Design the belly hatch that carries a survey drone's payload. Datum: x forward, y left, z up from the wing plane.

- Opening: corners (100, ±48) and (−60, ±48), radius 14. Belly on the centreline, from the lines supplied: z −117 at x 100, −108 at x 20, −93 at x −60.
- Frame: seat 1.1 mm inside the surface; M3 inserts at (87, ±34) and (−47, ±34), in 9.8 mm sinkings whose floors lie 1.55 mm inside the surface.
- Camera: four gel mounts with M3 studs, seated at z −89, at (62, ±22) and (−22, ±22). Its 40 mm lens looks down at (20, 0) and ends at z −93, behind a 46 × 2 mm glass.
- Alternative payload: 1.6 kg hung outside on four M4 screws, 110 × 50 mm about (20, 0). A hard landing makes it pull down with 280 N.

Parked, the belly is lowest at x 66, and water collects there. Build rate: 60 a year.

One piece must be skin, camera mount and hard point, so I sinter it in PA12, with everything grown from a 0.95 mm shell.

Four 9 mm posts rise to z −89 with 4 mm holes for M3 inserts. A 50 mm collar holds the glass on a ledge at z −101, round a 43 mm opening; the glass ends 6 mm below the lens. The M4 points are 12 mm bosses with flat 9 mm seats in one plane, sunk into the curve. Between them the belly bulges up to 6 mm past that plane, and the bars round the seats reach 8 mm past it, so a flat mount sits square only on a spacer at each seat, 8 mm across and 10 mm long. A 5 mm drain is at x 66.

The edge has 0.6 mm of gap, and pads 1.4 mm thick carry the four hatch screws. Each M4 point lies about 16 mm from a hatch screw, measured along the belly's slope, and takes 70 N in a hard landing. The thin shell alone would fail between them: a strip 12 mm wide, held at both ends of the 5.5 mm from boss to pad, bends at 70 × 5.5 / 2 ÷ (12 × 0.95² / 6) = 107 MPa, and sintered PA12 breaks at about 48.

So a bar 14 mm wide stands 4 mm out of the belly from each M4 point to 7 mm past its hatch screw; inside, the frame is in the way. The M4 seats stay open through the bars, and the hatch screws bear on them and are M3 × 10, 4 mm longer than on the bare shell. About 5 mm thick with the shell, and 10.6 mm wide beside the screw's 3.4 mm hole, a bar takes the full 70 × 16 N·mm at 25 MPa. The hatch still needs a drop test before a 1.6 kg payload flies.

The part in CadQuery (millimetres):

```python
"""Payload hatch. Each payload has a hatch of its own: here four posts carry the camera's dampers, and a collar takes the window."""

import math
import cadquery as cq


def symmetric(*half):
    return (*half, *((x, -y) for x, y in half[::-1] if y))


TAIL_X = -372
SLICE_IN = 360
SLICE_OUT = 432
HULL = (  # x, half width, height
    (-430, 0, 0), (TAIL_X, 36, 31), (-280, 59, 46), (-180, 77, 64), (0, 96, 94), (130, 113, 108),
    (220, 124, 105), (300, 114, 87), (380, 86, 64), (425, 55, 45), (452, 0, 0))
WING = (  # y, leading edge, trailing edge, height
    (0, 310, -330, 64), (80, 298, -290, 64), (120, 263, -266, 60), (160, 225, -250, 47), (200, 198, -245, 39), (250, 170, -247, 34),
    (SLICE_IN, 112, -257, 30), (SLICE_OUT, 74, -267, 28), (480, 49, -278, 27), (740, -88, -346, 21), (1000, -225, -414, 15))
BLEND = ((-400, 1), (-350, 1), (-270, 1300), (0, 2200), (250, 3600), (460, 3600))  # x, size of the fillet between hull and wing
BELLY = ((-430, 1), (-340, 1), (-150, 1.05), (50, 1.12), (200, 0.98), (330, 0.9), (452, 0.9))  # x, depth of the belly over height of the back
BELLY_SHARE = ((0, 1), (40, 1), (130, 0.4), (230, 0), (1100, 0))  # y, how far the underside follows the belly
TRAILING = 0.6  # half the trailing edge's thickness
HALF_HATCH = (*range(0, 126, 6), 127, 135, 144, 154, 165, 177, 190)
HATCH_STATIONS = (*(-y for y in HALF_HATCH[:0:-1]), *HALF_HATCH)
DRAW, FLARE = 150, ((2, 3), (0.6, 2), (0.1, 1))  # more than the deepest skin; the forming tools' flare, ahead and past the rim
BODY_SKIN = 0.95
DRAIN_D, HATCH_DRAIN_X = 5, 66  # the belly's lowest point lies in the payload hatch
HATCH_CORNERS, HATCH_CORNER_R = symmetric((100, 48), (-60, 48)), 14
HATCH_SCREWS = symmetric((87, 34), (-47, 34))
HATCH_GAP = 0.6
SPOT_FACE = 0.25
SCREW_PAD_D, SCREW_PAD_T = 9, 1.4  # a hatch is so thick round each screw, and the frame is sunk for it
HARD_POINTS = (110, 50)  # pitch of four M4 inserts in the payload hatch, for a payload that hangs between the legs
BAR_W, BAR_DROP, BAR_SEAT = 14, 4.5, 4  # bars outside the shell: width, upright height, and how far they lift the hatch screws' seats
CAMERA_X = 20
CAMERA_DAMPERS = symmetric((42, 22), (-42, 22))
CAMERA_SEAT = -89
PORT_D = 46


def tangents(rows):
    rates = [[(v - u) / (b[0] - a[0]) for u, v in zip(a, b)] for a, b in zip(rows, rows[1:])]
    between = [[2 * p * q / (p + q) if p * q > 0 else 0 for p, q in zip(a, b)] for a, b in zip(rates, rates[1:])]
    return [r[0] for r in rows], [rates[0], *between, rates[-1]]


def faired(rows, x):
    """The row at x, on fair curves that pass through the given rows and never overshoot them."""
    places, slopes = tangents(rows)
    k = min(max(sum(place <= x for place in places) - 1, 0), len(rows) - 2)
    step = places[k + 1] - places[k]
    t = min(max((x - places[k]) / step, 0), 1)
    return [(1 + 2 * t) * (1 - t) ** 2 * a + t * (1 - t) ** 2 * step * p + t * t * (3 - 2 * t) * b + t * t * (t - 1) * step * q
            for a, b, p, q in zip(rows[k], rows[k + 1], slopes[k], slopes[k + 1])][1:]


def thickness(f):
    """The aerofoil's upper side at the share f of its chord; 1 at its crest."""
    return 3 * math.sqrt(f) * (1 - f) * (1 - 0.4 * f)


def underside(f):
    """The lower side over the upper: flat in front, full behind, which gives a tailless wing its reflex."""
    s = min(f / 0.85, 1)
    return 0.45 + 0.55 * s * s * (3 - 2 * s)


HULL_SQUARED = tuple((x, h * h, h / w if w else 0.85) for x, w, h in HULL)  # squares close both ends round


def crown(x, y):
    """Square of the back's height: an elliptical hull, filleted into the wing. Negative outside the plan."""
    square, ratio = faired(HULL_SQUARED, x)
    hull = square - (ratio * y) ** 2 - 70 * max(x - HULL[-1][0], HULL[0][0] - x, 0)
    lead, trail, top = faired(WING, abs(y))
    f = (lead - x) / (lead - trail)
    wing = top ** 2 * (9 * f if f < 0 else 3 * (1 - f) if f > 1 else thickness(f) ** 2)
    (fillet_size,) = faired(BLEND, x)
    return max(hull, wing) + max(fillet_size - abs(hull - wing), 0) ** 3 / (6 * fillet_size ** 2)


def plan_edge(y, way):
    """x of the leading (way 1) or trailing (way -1) edge."""
    inside = sum(faired(WING, abs(y))[:2]) / 2
    outside = inside + way * 500
    for _ in range(36):
        middle = (inside + outside) / 2
        inside, outside = (middle, outside) if crown(middle, y) > 0 else (inside, middle)
    return inside


def height(x, y):
    """z of the lower surface."""
    lead, trail, _ = faired(WING, abs(y))
    f = min(max((lead - x) / (lead - trail), 0), 1)
    (share,) = faired(BELLY_SHARE, abs(y))
    ratio = share * faired(BELLY, x)[0] + (1 - share) * underside(f)
    return -(ratio * math.sqrt(max(crown(x, y), 0)) + TRAILING * f * f)


def on_skin(x, y):
    """The plane that touches the skin there, z outward."""
    normal = cq.Vector(height(x + 1, y) - height(x - 1, y), height(x, y + 1) - height(x, y - 1), -2)
    return cq.Plane(origin=(x, y, height(x, y)), xDir=cq.Vector(0, -1, 0).cross(normal), normal=normal)


def skin_point(u, y, trail, lead):
    x = trail + (lead - trail) * (1 + math.cos(math.pi * u)) / 2
    return cq.Vector(x, y, height(x, y))


def station(y, count=48):
    """Points and outward normals of the skin from leading to trailing edge, with a flare past the chord plane at the nose."""
    right, here, left = [(w, plan_edge(w, -1), plan_edge(w, 1)) for w in (y - 1, y, y + 1)]
    row = []
    for u in (0, 0.2 / count, 0.5 / count, *(k / count for k in range(1, count + 1))):
        reach = 0.002 + 0.025 * u
        along = skin_point(min(u + reach, 1), *here) - skin_point(max(u - reach, 0), *here)
        across = skin_point(u, *left) - skin_point(u, *right)
        row.append((skin_point(u, *here), along.cross(across).normalized()))
    nose, outward = row[0]
    return [*((nose + cq.Vector(ahead, 0, past), outward) for ahead, past in FLARE), *row]


def airframe(stations, depth=0.0):
    """All that lies under the skin, or depth under it: a surface through the stations, drawn on past the chord plane."""
    net = [[point - normal * depth for point, normal in row] for row in stations]
    if depth:
        net = [[*row, row[-1] * 2 - row[-2]] for row in net]
    skin = cq.Face.makeSplineApprox(list(zip(*net)), tol=0, minDeg=3, maxDeg=3)
    return cq.Workplane(obj=cq.Solid.extrudeLinear(skin, cq.Vector(0, 0, DRAW)))


def rods(plane, d, first, last, spots=((0, 0),)):
    """Cylinders along a plane's z."""
    return cq.Workplane(plane).workplane(offset=first).pushPoints(spots).circle(d / 2).extrude(last - first)


def hard_point_plane():
    """Four seats in one plane, sunk into the belly's curve; z points outward."""
    long, wide = HARD_POINTS
    front, rear = (cq.Vector(x, 0, height(x, wide / 2) + 1.5) for x in (CAMERA_X + long / 2, CAMERA_X - long / 2))
    return cq.Plane(origin=(front + rear) * 0.5, xDir=front - rear, normal=cq.Vector(0, 1, 0).cross(front - rear))


seats = [on_skin(x, y) for x, y in HATCH_SCREWS]
belly = hard_point_plane()
hard_points = symmetric((HARD_POINTS[0] / 2, HARD_POINTS[1] / 2), (-HARD_POINTS[0] / 2, HARD_POINTS[1] / 2))
posts = cq.Plane.named("XY", (CAMERA_X, 0, CAMERA_SEAT))
port = cq.Plane.named("XY", (CAMERA_X, 0, round(height(CAMERA_X, 0)) + 7))
stations = [station(y) for y in HATCH_STATIONS]
outside = airframe(stations)


def hard_point_bars():
    """From each hard point past the nearest hatch screw, outside the shell: inside, the frame is in the way."""
    screws, half, bars = [seat.toWorldCoords((0, 0, BAR_SEAT)) for seat in seats], BAR_W / 2, []
    lowered = outside.translate((0, 0, -BAR_DROP))
    for x, y in hard_points:
        start = belly.toWorldCoords((x, y, BAR_SEAT))
        run = min((screw - start for screw in screws), key=lambda way: way.Length)
        end = math.hypot(run.x, run.y) + half
        bars.append(
            cq.Workplane(cq.Plane(origin=(start.x, start.y, -DRAW), xDir=(run.x, run.y, 0), normal=(0, 0, 1)))
            .center((end - half) / 2, 0)
            .rect(end + half, BAR_W)
            .extrude(DRAW - 1)
            .edges("|Z")
            .fillet(half - 1)
            .intersect(lowered)
        )
    return bars


bosses = [
    rods(port, PORT_D + 4, -30, 4),
    rods(posts, 9, -40, 0, CAMERA_DAMPERS),
    rods(belly, 12, -9, 6, hard_points),
    *(rods(seat, SCREW_PAD_D, -SCREW_PAD_T, 1) for seat in seats),
]
holes = [
    rods(port, PORT_D - 3, -30, 1),
    rods(port, PORT_D + 0.2, 0, 5),
    rods(posts, 4, -5.5, 1, CAMERA_DAMPERS),
    rods(cq.Plane.named("XY", (HATCH_DRAIN_X, 0, 0)), DRAIN_D, -DRAW, 0),
    rods(belly, 9, 0, 6 + BAR_DROP, hard_points),
    rods(belly, 5, -7.5, 6 + BAR_DROP, hard_points),
    *(rods(seat, 3.4, -4, BAR_SEAT + 3) for seat in seats),
    *(rods(seat, 7.6, BAR_SEAT - SPOT_FACE, BAR_SEAT + 3) for seat in seats),
]

inside = airframe(stations, BODY_SKIN)
for boss in bosses:
    inside = inside.cut(boss)

result = (
    cq.Workplane("XY", origin=(0, 0, -DRAW))
    .polyline(HATCH_CORNERS)
    .close()
    .offset2D(-HATCH_GAP)
    .extrude(DRAW - 1)
    .edges("|Z")
    .fillet(HATCH_CORNER_R - HATCH_GAP)
    .intersect(outside)
)
# Bars stand out of the skin, and lift the screws' seats
for bar in hard_point_bars():
    result = result.union(bar)
result = result.cut(inside)
for hole in holes:
    result = result.cut(hole)
```
